A robot's wrist needs a cover in two halves that come off sideways, so that a drive can be reached with the gripper still on. This is the half at positive y; 40 a year. Datum: x is the roll axis, z the pitch axis, and they cross at zero.

- Inside is a metal angle. Its ring, at x -98 to -88, reaches a radius of 60 about the roll axis. Its arm runs below the roll axis down to z -49, and a cable loops under it to z -56.
- M3 threads in the angle: x -93, y 26, z ±49, and x -35, y 26, z -49.
- The link's drum, radius 52, turns about the pitch axis down to z -18. The pitch drive, 98 mm across, comes through below it. A screw head at z -9 stands 1.4 mm out of the drum. The link itself is 74 mm deep along y when straight, and folds to 110° on either side.
- A separate half ring, 125 mm across outside with a 2 mm wall, closes the end at x -117 and needs two screw places in this cover, at y 38.9, z ±38.9, with their seats at x -130. The roll drive, 98 mm across, lies inside them.
- Rain must run off; no load.

The shape is a barrel that runs out into one crowned arm, with bosses inside: easy to sinter in PA12, awkward to mould, and too few to pay for a tool.

The ring's radius of 60, 0.5 mm of air and a 2 mm wall give a barrel of 125 mm. It ends at x -54, 2 mm from the link's drum and 0.6 mm from the screw head on it. A bevel from radius 38 there back to x -64 lets the fully folded link pass with 0.7 mm of air. The arm's upper face lies at z -19, 1 mm under that drum, with a hole of 99.4 mm for the pitch drive. Below, the arm reaches z -62.5, so its inside clears the cable loop by 4.5 mm.

Three bosses stand on the metal angle and sink their screw heads. At the open end a thin spigot slips inside the half ring and centres it, and two pillars with 2.3 mm pilots take its tapping screws. The halves part at y 0 with a 0.4 mm seam. A shallow recess in the barrel's end keeps a floor, so no rain gets in there.

CAD program (CadQuery, mm):

```python
"""Wrist cover left."""

import math
import cadquery as cq

CLEARANCE = {2.5: 2.9, 3: 3.4, 4: 4.5, 5: 5.5}
TAPPING_PILOT = 2.3


def polar(radius, angle, centre=(0, 0)):
    return centre[0] + radius * math.cos(math.radians(angle)), centre[1] + radius * math.sin(math.radians(angle))


JOINT_D = 98
SEAM = 0.4  # between two covers
DRUM_D = 104
BOSS_D, BOSS_BORE, BOSS_FLOOR = 10, 6.5, 2.5
WRIST_D, WRIST_WALL, WRIST_END, WRIST_BEVEL = 125, 2, -54, (-64, 38)  # bevel: x at the barrel, radius at the end
ARM_INNER, ARM_CROWN = -19, (-10, 52, 51)  # the crown falls from the first x to the radius, which it reaches 2 past the second x
BAND_FROM, BAND_TO, BAND_WALL = -136, -117, 2
BAND_SCREWS = [polar(55, angle) for angle in (45, -45)]  # y and z
BAND_SEAT = -130
WRIST_SCREW_X, WRIST_SCREW_Y = (-93, -35), 26
WRIST_WINDOW = (36, -8, 0.8)  # in the barrel's end: radius, near edge, depth; it has a floor against the rain
WRIST_SCREWS = {-1: [(x, WRIST_SCREW_Y) for x in WRIST_SCREW_X], 1: [(WRIST_SCREW_X[0], WRIST_SCREW_Y)]}  # near and far side of one half


def level(z):
    """A workplane square to z at the given height."""
    return cq.Workplane("XY", origin=(0, 0, z))


def turned(corners):
    """A profile of x and radius, revolved about the x axis."""
    return cq.Workplane("XZ").polyline(corners).close().revolve(360, (0, 0, 0), (1, 0, 0))


def wrist_flank(plane, arm, inner):
    """The arm's profile from its middle to its rounded edge."""
    return (
        cq.Workplane(plane)
        .moveTo(0, -66)
        .lineTo(0, inner)
        .lineTo(arm, inner)
        .lineTo(arm, -32)
        .tangentArcPoint((arm - 11, -66), relative=False)
        .close()
    )


def wrist_body(wall=0):
    """A barrel with a bevelled end, and one crowned arm that runs on round the pitch axis."""
    radius, arm = WRIST_D / 2 - wall, DRUM_D / 2 - wall
    start, (crown_from, crown_to, crown_r), (bevel_x, bevel_r) = BAND_FROM - wall, ARM_CROWN, WRIST_BEVEL
    slope = (WRIST_END - bevel_x) / (WRIST_D / 2 - bevel_r)
    drum = wrist_flank("XZ", arm, ARM_INNER - wall).revolve(360, (0, 0, 0), (0, 1, 0))
    side = wrist_flank("YZ", arm, ARM_INNER - wall).extrude(-80)
    barrel = turned([
        (start, 0),
        (start, radius + 5),
        (bevel_x - 5 * slope - wall, radius + 5),
        (WRIST_END - wall, bevel_r - wall),
        (WRIST_END - wall, 0),
    ])
    crown = (
        cq.Workplane("XZ")
        .moveTo(crown_to + 2, 0)
        .lineTo(start, 0)
        .lineTo(start, radius)
        .lineTo(crown_from, radius)
        .tangentArcPoint((crown_to + 2, crown_r - wall), relative=False)
        .close()
        .revolve(360, (0, 0, 0), (1, 0, 0))
    )
    return drum.union(side).union(side.mirror("XZ")).union(barrel).intersect(crown)


def wrist_half():
    spigot = WRIST_D / 2 - BAND_WALL - 0.2
    band_edge = BAND_TO + SEAM / 2
    ahead = cq.Workplane("XY", origin=(band_edge, 0, 0)).box(300, 200, 200, centered=(False, True, True))
    half = wrist_body().intersect(ahead).cut(wrist_body(WRIST_WALL))
    half = half.union(turned([
        (BAND_SEAT, spigot - 1.8),
        (BAND_SEAT, spigot),
        (band_edge, spigot),
        (band_edge, spigot + 1),
        (BAND_TO + 3, spigot + 1),
        (BAND_TO + 3, spigot - 1.8),
    ]))
    half = half.cut(level(ARM_INNER).circle((JOINT_D + 1.4) / 2).extrude(-WRIST_WALL))

    radius, edge, deep = WRIST_WINDOW
    chord = math.sqrt(radius**2 - edge**2)
    window = (
        cq.Workplane("YZ", origin=(WRIST_END, 0, 0))
        .moveTo(chord, edge)
        .threePointArc((0, radius), (-chord, edge))
        .close()
        .extrude(-deep)
    )
    half = half.cut(window)

    seat = cq.Workplane("YZ", origin=(BAND_SEAT, 0, 0)).pushPoints(BAND_SCREWS)
    half = half.union(seat.circle(4).extrude(12))
    seat = cq.Workplane("YZ", origin=(BAND_SEAT, 0, 0)).pushPoints(BAND_SCREWS)
    half = half.cut(seat.circle(TAPPING_PILOT / 2).extrude(10))

    boss_limit = wrist_body(WRIST_WALL / 2)
    for side, points in WRIST_SCREWS.items():
        foot, floor = side * JOINT_D / 2, side * (JOINT_D / 2 + BOSS_FLOOR)
        bosses = level(foot).pushPoints(points).circle(BOSS_D / 2).extrude(side * 14)
        half = (
            half.union(bosses.intersect(boss_limit))
            .cut(level(foot).pushPoints(points).circle(CLEARANCE[3] / 2).extrude(side * BOSS_FLOOR))
            .cut(level(floor).pushPoints(points).circle(BOSS_BORE / 2).extrude(side * 60))
        )

    left = cq.Workplane("XY", origin=(0, SEAM / 2, 0)).box(400, 100, 200, centered=(True, False, True))
    return half.intersect(left)


result = wrist_half()
```
